We need the upper shell of a toy robot's head. A child lays a visor with two lamps into the lower shell and presses this one on, without glue.

From the centre of the seam (x left, y back, z up):
- The outside follows half an ellipsoid, semi-axes 39.8, 20.5 and 17 mm, with a raised crest on top.
- The lower shell has four sockets of 3 mm bore, 12.5 mm deep, at (±26, 4) and (±11, 10.5).
- The visor fills a window in the front, whose upper corners are (±38.6, 0.6), (±29.5, 8.9) and (±13, 12.2) in x and z. Its rear edge lies at y = −3 and must not slip back.
- The neck's post ends on the axis at z = 12.5.

It has to come off again by hand, and colour must come from the material. Yearly need: 100,000.

Nothing here carries much load, so fit and looks decide. I choose white ABS, injection moulded, parted at the seam and round the window, and gated at the back where the mark shows least.

Four pins, 2.8 mm thick and 5.5 mm long, go into the lower shell's sockets. Three crush ribs on each of the two outer pins stand 0.15 mm into the socket's wall, and spare a tight tolerance on pin and socket; the inner pins slide in with 0.1 mm of room all round. The ribs end 1.1 mm below the seam. Between the socket's 0.3 mm chamfer and their own 0.5 mm lead-in they grip in full over 0.3 mm, and where they fade out at either end they add about 0.2 mm. Each is crushed about 0.8 mm wide; at 40 MPa, where ABS yields, and a friction of 0.3, the six take 0.8 × 0.5 × 40 × 0.3 × 6 = 29 N, which is within a child's strength. Ribs on all four pins that grip over 3 mm would take 0.8 × 3 × 40 × 0.3 × 12 = 346 N. The pins grow from posts webbed to the rear wall, behind the visor and clear of the neck.

The wall is 1.6 mm, and 2.4 mm in the raised band under the crest. The crest stands 2 mm above the ellipsoid, and the inside follows it, so it is no thick spot; the neck's post keeps almost 5 mm of air. Posts that met the roof as solid rods 4 mm thick, and solid ears, 3 mm thick in the middle, would leave sink marks on the outside. So each pin with its post is three arms, 1 mm thick at the seam and 1.3 mm at the roof, about half of the band's 2.4 mm; the outer pins' crush ribs sit on the arms' outer edges. One arm runs on into the web, which is 0.7 mm thick near the seam and 0.9 mm at the top, against a wall of 1.6 mm. The ears are hollowed from inside, to 1.6 mm in the middle and about 2 mm under their rings. Ribs at both ends stand 0.15 mm behind the visor's edge.

CAD program (build123d, mm):

```python
"""Head top."""

import math
from functools import cache
from build123d import *

RIB_DRAFT = math.tan(math.radians(0.6))  # ribs, posts and bores
PLAY = 0.15  # between mouldings that slide or lie together
FIT = 0.1  # round a pressed pin, between its crush ribs
CRUSH, CRUSH_R = 0.15, 0.5  # how far a crush rib stands into its mate, and its radius
COLUMN_D = 8.4
HEAD_Z, HEAD_A, HEAD_B, HEAD_UP, HEAD_DOWN, HEAD_WALL = 109.5, 39.8, 20.5, 17, 19.8, 1.6
HEAD_SEAT, CREST = HEAD_Z - 19.2, 2
FINGER_TOP, FINGER_W, FINGER_T, COLUMN_GROOVE = -4.6, 4, 1.3, 6.8  # two fingers in the head snap into a groove of the column
WINDOW = [(5.2, -3.7, 11), (14.2, -9.5, 9), (31.5, -6.1, 16), (38.6, 0.6, 6), (29.5, 8.9, 24), (13, 12.2, 90)]
VISOR_BACK, LIP_BACK = -3, -2
HEAD_POSTS, HEAD_PIN_D, SLEEVE_TOP = [(-26, 4), (26, 4), (-11, 10.5), (11, 10.5)], 3, -11
PIN_ARM_T = 1  # of the three arms that make a pin and its post, at the seam
CHIN_RIBS = (-10.3, -14, -16.9)
CHEEK_RIB, CHEEK_SCOOP = ((19.5, -13.5), (30.5, -9.6), 1.6), ((18.6, -13.5), (31.6, -8.9), 3.8)  # ends and width
JAW_BAND = [(10.8, -17.6, 0), (26.2, -14.3, 0.5), (26.2, -15.8, 0), (10.8, -19, 0)]  # on either side of the chin
BROW = [(0, -9.2, 60), (17, -8.2, 30), (32.5, -3.6, 3), (32.5, 7, 3), (17, 11, 30), (0, 12, 60)]  # the band under the crest, from above


def outline(corners, inset=0.0):
    """A closed wire of lines and arcs through corners (u, v, radius), moved inward by inset."""
    points = [Vector(c[0], c[1]) for c in corners]
    around = lambda row: zip(row[-1:] + row[:-1], row, row[1:] + row[:1])
    hand = math.copysign(1, sum(b.cross(c).Z for _, b, c in around(points)))
    inward = lambda a, b: Vector(0, 0, hand).cross((b - a).normalized())
    points = [b + (inward(a, b) + inward(b, c)) * (inset / (1 + inward(a, b).dot(inward(b, c)))) for a, b, c in around(points)]
    bends = []
    for (a, b, c), corner in zip(around(points), corners):
        into, out = (b - a).normalized(), (c - b).normalized()
        if len(corner) < 3 or not corner[2]:
            bends.append([b])
            continue
        half = math.radians(into.get_angle(out)) / 2
        radius = max(corner[2] - inset * math.copysign(1, hand * into.cross(out).Z), 0.3)
        run = min(radius * math.tan(half), 0.48 * (b - a).length, 0.48 * (c - b).length)
        bends.append([b - into * run, b + (out - into).normalized() * (run * math.tan(half / 2)), b + out * run])
    edges = []
    for _, bend, following in around(bends):
        edges += [Edge.make_three_point_arc(*bend)] if len(bend) == 3 else []
        edges.append(Edge.make_line(bend[-1], following[0]))
    return Wire(edges)


def lofted(plane, rows, smooth=False):
    """A solid through rows (height over the plane, corners, inset)."""
    return Solid.make_loft([plane.offset(h) * outline(corners, inset) for h, corners, inset in rows], ruled=not smooth)


def drafted(plane, corners, start, end, draft=RIB_DRAFT):
    """Corners at their size at height start, shrinking by the draft toward end; a negative draft lets them grow."""
    return lofted(plane, [(start, corners, 0), (end, corners, draft * abs(end - start))])


def prism(plane, corners, start, end, inset=0.0):
    return Solid.extrude(Face(plane.offset(start) * outline(corners, inset)), plane.z_dir * (end - start))


def turned(corners, angle=360, start=0):
    """Corners (radius, z, corner radius) revolved about z."""
    return Solid.revolve(Face(Plane.XZ * outline(corners)), angle, Axis.Z).rotate(Axis.Z, start)


def square(u0, u1, v0, v1, radius=0):
    return [(u0, v0, radius), (u1, v0, radius), (u1, v1, radius), (u0, v1, radius)]


def both_sides(corners):
    return [*corners, *((-c[0], *c[1:]) for c in corners[::-1] if c[0])]


def mirrored(corners):
    return [[(way * c[0], *c[1:]) for c in corners] for way in (1, -1)]


def crush_rib(at, high, low, lead_in=None):
    """A rib along z, whose centre lies CRUSH_R - CRUSH behind its mate's face. It tapers from high to low, or keeps its height as far as a lead-in."""
    length = abs(low - high)
    land = [(CRUSH_R - 0.02, length - lead_in)] if lead_in else []
    return Plane((*at, high), z_dir=(0, 0, low - high)) * turned([(0, 0), (CRUSH_R, 0), *land, (CRUSH_R - 0.35, length), (0, length)])


def crush_ribs(radius, high, low, inward=False, lead_in=None):
    """Three of them, on a pin or, inward, in a bore; radius is the mate's."""
    centre = radius + (CRUSH_R - CRUSH) * (1 if inward else -1)
    return [crush_rib((0, -centre), high, low, lead_in).rotate(Axis.Z, 120 * k) for k in range(3)]


def pin_gaps(grow=0.0):
    """The gaps between the arms of a pin and its post, which would sink the roof if they were solid. The arms thicken upward, and one points back; grow thickens them on each side"""
    far = -(PIN_ARM_T + 4) / math.sqrt(3)
    gap = [(0, -PIN_ARM_T / math.sqrt(3)), (4, far), (-4, far)]
    return [lofted(Plane.XY, [(z, gap, grow + z * RIB_DRAFT) for z in (-6, 21)]).rotate(Axis.Z, 120 * k) for k in range(3)]


@cache
def egg(up, grow=0.0):
    """The upper or lower half of the head's ellipsoid, grown all round."""
    a, b = HEAD_A + grow, HEAD_B + grow
    with BuildPart() as half:
        with BuildSketch():
            Ellipse(a, b)
            Rectangle(2 * a - 0.4, b, align=(Align.CENTER, Align.MIN), mode=Mode.INTERSECT)
        revolve(axis=Axis.X if up else -Axis.X, revolution_arc=180)
        scale(by=(1, 1, ((HEAD_UP if up else HEAD_DOWN) + grow) / b), about=(0, 0, 0))
    return half.part


def from_front(corners, grow=0.0, back=LIP_BACK):
    return prism(Plane.XZ, corners, -back, 30, -grow)


def window(grow=0.0, back=VISOR_BACK + 0.4):
    return from_front(both_sides(WINDOW), grow, back)


def slot(a, b, width):
    along = (Vector(*b) - Vector(*a)).normalized() * (width / 2)
    across = Vector(-along.Y, along.X)
    return [(p.X, p.Y, width / 2) for p in (Vector(*a) - along - across, Vector(*b) + along - across, Vector(*b) + along + across, Vector(*a) - along + across)]


def cheek_rib(corners):
    with BuildPart() as rib:
        add(egg(False, 0.35) & from_front(corners))
        crown = max((face for face in rib.faces() if face.geom_type not in (GeomType.PLANE, GeomType.CYLINDER)), key=lambda face: face.area)
        fillet(crown.edges(), 0.2)
    return rib.part


def crest(inset):
    plan = square(-17.5, 17.5, -11.5, 13, 11)
    return lofted(Plane.XY, [(12, plan, inset), (16, plan, inset + 2), (20, plan, inset + 7.5)], smooth=True)


@cache
def head_skin(up):
    ear = [(0, 31), (10.4, 31), (8.3, 36.6, 1), (7.2, 37.1), (6.3, 38.8, 1), (5.2, 39.2), (2.8, 41, 5), (0, 41.1)]
    with BuildPart() as skin:
        add(egg(up))
        if not up:
            add([from_front(scoop) - egg(up, -0.3) for scoop in mirrored(slot(*CHEEK_SCOOP))], mode=Mode.SUBTRACT)
        add(egg(up, 0.55) & window(1.9, LIP_BACK))  # lip round the visor
        for way in (1, -1):
            add(Pos(0, 1.8) * turned(ear, 180, 90 if (way > 0) == up else -90).rotate(Axis.Y, 90 * way))
        if up:
            add(egg(up, 0.8) & drafted(Plane.XY, both_sides(BROW), 6, 20, 0.03))
            add(egg(up, CREST) & crest(0))
        else:
            add(egg(up, 0.4) & from_front(both_sides([(10.2, -24), (12.4, -7.4, 8.5)])))  # chin
            add([egg(up, 0.9) & from_front(slot((-7.3, z), (7.3, z), 1.3)) for z in CHIN_RIBS])
            add([cheek_rib(rib) for rib in mirrored(slot(*CHEEK_RIB))])
            add([egg(up, 0.55) & from_front(band) for band in mirrored(JAW_BAND)])
            add(turned([(0, HEAD_SEAT - HEAD_Z), (5.6, HEAD_SEAT - HEAD_Z), (5.9, -17), (0, -17)]))  # seat on the neck
            split(bisect_by=Plane.XY.offset(HEAD_SEAT - HEAD_Z))
    return skin.part


def fingers():
    """They rise from the sleeve, and their tips stand under the shoulder of the column's groove"""
    outer, y = COLUMN_D / 2 + FIT + FINGER_T, FINGER_W / 2
    foot = drafted(Plane.XY, square(-outer - 0.05, outer + 0.05, -y - 1.3, y + 1.3, 1), SLEEVE_TOP, -21, -RIB_DRAFT)
    return [foot, *(drafted(Plane.XY, finger, SLEEVE_TOP, FINGER_TOP) for finger in mirrored(square(COLUMN_GROOVE / 2 - 0.4, outer, -y, y)))]


@cache
def head_hollow(up):
    """The room in a shell, with its posts and the ribs behind the visor"""
    way = 1 if up else -1
    r = HEAD_PIN_D / 2
    post = [(0, 0), (r + 0.4, 0), (r + 0.65, 20), (0, 20)] if up else [(r + 0.3, 0), (r + 1.1, 0), (r + 1.35, -20), (0, -20), (0, -12.5), (r - 12.5 * RIB_DRAFT, -12.5), (r, -0.3)]
    with BuildPart() as hollow:
        add(egg(up, -HEAD_WALL))
        if up:
            add(egg(up, CREST - HEAD_WALL) & crest(HEAD_WALL))
            ear_room = [(0, 29), (9.3, 29), (6.9, 35.1), (4.2, 37.8), (2.1, 39.3), (0, 39.5)]  # leaves the ears a wall like the rest
            add([Pos(0, 1.8) * turned(ear_room, 180, 90 * side).rotate(Axis.Y, 90 * side) for side in (1, -1)])
        else:
            add(turned([(0, SLEEVE_TOP), (COLUMN_D / 2 + 1.4, SLEEVE_TOP), (COLUMN_D / 2 + 1.55, -21), (0, -21)]), mode=Mode.SUBTRACT)  # sleeve for the neck
            add(fingers(), mode=Mode.SUBTRACT)
        with Locations(*HEAD_POSTS):
            stem = turned(post) - pin_gaps(0.02) if up else turned(post)
            web = 0.35 if up else 0.5  # half its thickness; thin in the upper shell, against sink marks
            add([stem, drafted(Plane.XY, square(-web, web, r - way * 0.6, HEAD_B), way * 0.4, way * 20, -RIB_DRAFT)], mode=Mode.SUBTRACT)  # each is webbed to the back
        add([drafted(Plane.XY, square(x * 33, x * 42, VISOR_BACK + PLAY, VISOR_BACK + 1.3), 0, way * 15, -RIB_DRAFT) for x in (1, -1)], mode=Mode.SUBTRACT)
    return hollow.part


def head_pins():
    """They begin inside their posts. Only the two outer ones have crush ribs, short enough for a child to press on and pull off"""
    r, length = HEAD_PIN_D / 2 - FIT, 5.5
    pin = turned([(0, -length), (r - 0.4, -length), (r - length * RIB_DRAFT, 0.6 - length), (r, 1), (0, 1)]) - pin_gaps()
    ribs = [rib.rotate(Axis.Z, 60) for rib in crush_ribs(HEAD_PIN_D / 2, 1, -1.1, lead_in=0.5)]  # on the arms' outer edges
    return [Pos(*at) * pin for at in HEAD_POSTS] + [Pos(*at) * rib for at in HEAD_POSTS[:2] for rib in ribs]


with BuildPart() as shell:
    add(head_skin(True))
    add(head_hollow(True), mode=Mode.SUBTRACT)
    add(window(), mode=Mode.SUBTRACT)
    add(head_pins())

result = shell.part
```
